Above the open load bay of a clean-room vehicle hangs the right-angle reducer of its transfer slide. It needs a smooth screen toward the vehicle's side and from below, which can be wiped with alcohol.

Measured from the reducer's output axis, which lies along the vehicle:
- The case is 64 mm square. Its outer side, 32 mm from the axis, has four M4 threads, 8 mm deep, on a 44 mm square.
- The motor joins on the opposite side, 62 mm from the axis, and needs no screen.
- The top plate is 32 mm above the axis.
- Along the axis there is room for 34 mm each way, up to a wall and a belt pulley's flange.
- No load but its own weight and the vehicle's vibration; it must not rattle on the case.
- It has to come off without disturbing the drive. 300 a year.

One bend does the job: an upright leg lies flat on the reducer's outer side, and a lower leg runs under the case. The part is laser-cut from 2 mm 5052 sheet, which bends without cracking at a 2 mm inside radius, and is powder-coated for wiping.

Four M4 screws use the threads that the case already has, so no bracket is needed. They reach 6 mm into the 8 mm holes, and go in with medium thread locker, as the vehicle's vibration would work them loose. With them out, the cover pulls away sideways and the drive stays as it is.

The lower leg hangs 2 mm under the case, so that it can't rattle there. It reaches 60 mm past the axis and ends 2 mm short of the motor. The upright leg stops 0.5 mm below the top plate, which leaves play to line up the screws.

The cover is 65 mm wide, 1 mm more than the case, and stays 1 mm clear of the flange and 2 mm clear of the wall.

CAD program (build123d, mm):

```python
"""Drive cover. The origin lies on the case's outer side, level with the output axis and 32 mm from it; x runs along the axis toward the wall, y toward the motor, z up."""

from functools import cache
from itertools import product as combinations
from typing import NamedTuple
from build123d import *

X, Y, Z = Vector(1, 0, 0), Vector(0, 1, 0), Vector(0, 0, 1)
CUT = Mode.SUBTRACT
SHEET = 2
PINION_Z = -32
CLEAR = {3: 3.4, 4: 4.5, 5: 5.5, 6: 6.6, 8: 9}
COUNTERBORE = {3: 6.5, 4: 8, 5: 10, 6: 11}


def pm(v):
    return -v, v


def grid(*axes):
    """Every point with one of the given x, y and z."""
    return list(combinations(*(a if isinstance(a, (tuple, list)) else (a,) for a in axes)))


def on(at, z=Z, x=None):
    """The place at a point whose own z and x point the given ways."""
    return Location(Plane(origin=at, x_dir=x if x is not None else (Y if abs(z.X) > 0.9 else X - z * z.X), z_dir=z))


def span(v):
    return sorted(v) if isinstance(v, tuple) else pm(v)


def boss(d, z, at=((0, 0, 0),), way=Z, mode=Mode.ADD):
    """Round bosses from z[0] to z[1] along the way, at points or places."""
    with Locations(*[(p if isinstance(p, Location) else on(p, way)) * Pos(0, 0, sum(z) / 2) for p in at]):
        Cylinder(d / 2, abs(z[1] - z[0]), mode=mode)


def bore(d, z, at=((0, 0, 0),), way=Z):
    boss(d, z, at, way, CUT)


def outline(corners, plane=Plane.XY):
    """A sketch through corners (u, v) or (u, v, radius)."""
    with BuildSketch(plane, mode=Mode.PRIVATE) as sketch:
        with BuildLine():
            Polyline(*[c[:2] for c in corners], close=True)
        make_face()
        for u, v, r in (c for c in corners if len(c) > 2):
            fillet(sketch.vertices().sort_by_distance((u, v, 0))[0], r)
    return sketch.sketch


def prism(corners, x=None, y=None, z=None, mode=Mode.ADD):
    """An outline in the other two axes, extruded between limits on the one named."""
    low, high = span(x or y or z)
    plane, way = (Plane.YZ.offset(low), X) if x else (Plane.XZ.offset(-low), Y) if y else (Plane.XY.offset(low), Z)
    extrude(outline(corners, plane), high - low, dir=way, mode=mode)


def folded(line, t=SHEET, r=None):
    """The section of a sheet bent along its middle line, with the inside radius r."""
    points, r = [Vector(*p) for p in line], r or t
    normals = [Z.cross(b - a).normalized() for a, b in zip(points, points[1:])]
    sides = {1: [], -1: []}
    for p, a, b in zip(points, normals[:1] + normals, normals + normals[-1:]):
        for side, corners in sides.items():
            q, turn = p + (a + b) * (side * t / 2 / (1 + a.dot(b))), a.cross(b).Z * side
            corners.append((q.X, q.Y) if abs(turn) < 1e-6 else (q.X, q.Y, r if turn > 0 else r + t))
    return sides[1] + sides[-1][::-1]


class Screws(NamedTuple):
    """A set of like screws. It gives the holes of both pieces, and the screws' places."""
    kind: str
    size: int
    length: float
    grip: float  # from under the head to the thread
    seats: list
    sink: float = 0  # depth of the counterbore
    through: bool = False
    black: bool = False

    def at(self, *places):
        return self._replace(seats=[place * seat for place in places for seat in self.seats])

    def seen_from(self, place):
        return self.at(place.inverse())

    def turned(self, degrees):
        return self._replace(seats=[seat * Rot(0, 0, degrees) for seat in self.seats])


def screws(kind, size, length, grip, points, way, **words):
    """way is where the shanks point: a direction, or a function of the point."""
    return Screws(kind, size, length, grip, [on(p, -(way(p) if callable(way) else way)) for p in points], **words)


def drilled(*sets):
    """Clearance holes, counterbores and countersinks."""
    for s in sets:
        bore(CLEAR[s.size], (-s.grip, 0), s.seats)
        if s.sink:
            bore(COUNTERBORE[s.size], (0, s.sink), s.seats)
        if s.kind == SUNK:
            with Locations(*s.seats):
                Cone(s.size / 2, 1.12 * s.size, 0.62 * s.size, align=(Align.CENTER, Align.CENTER, Align.MAX), mode=CUT)


BUTTON = "Button screw"
SUNK = "Countersunk screw"
DRIVE_COVER_SCREWS = screws(BUTTON, 4, 8, SHEET, grid(pm(22), -SHEET, pm(22)), Y)


@cache
def make_drive_cover():
    with BuildPart() as p:
        prism(folded([(-SHEET / 2, -PINION_Z - 0.5), (-SHEET / 2, -35), (92, -35)]), x=(-33, 32))
        drilled(DRIVE_COVER_SCREWS)
    return p.part


result = make_drive_cover()
```
